- Sets how stiffly a microscope's condenser knob turns, so that the condenser stays where it is left.
- It draws the knob along its axle against a spring washer of 25 N.
- Axle: steel, M4 x 0.7; the thread ends level with the knob's outer face.
- Knob: ABS, with a round recess 11 mm across and 3 mm deep. The nut bears on its floor and must not stand out of it.
- The knob is keyed to the axle, so nothing turns the nut in use.
- Adjusted from outside at assembly and in service; there is no room for a spanner round it.
- Visible, wiped with ethanol. Yearly need: 4,000.

With no room for a spanner, the nut is a plain disc turned by a two-pin key. Two 1.3 mm holes stand 3.7 mm each side of the centre. That leaves about 1 mm of metal between each hole and the M4 thread, and 0.9 mm to the rim.

The disc is 10.5 mm across, which clears the recess by 0.25 mm all round and spreads 25 N over the plastic floor. At 3 mm thick it ends flush and has 4.3 turns of thread, ample for this load.

It is turned from C360 bar, drilled and tapped. Nickel plating keeps the visible face bright when it is wiped.

The part in OpenSCAD (millimetres):

```openscad
// Tension nut.

$fn = 96;

eps = 0.5;

diameter = 10.5;
thickness = 3;
tap = 4;  // M4, through
pin_hole = 1.3;
pin_offset = 3.7;
SIDES = [-1, 1];

module drilled(x, d) {
    translate([x, 0, -eps])
        cylinder(d = d, h = thickness + 2 * eps);
}

module nut() {
    difference() {
        cylinder(d = diameter, h = thickness);
        drilled(0, tap);
        for (side = SIDES)
            drilled(side * pin_offset, pin_hole);
    }
}

nut();
```
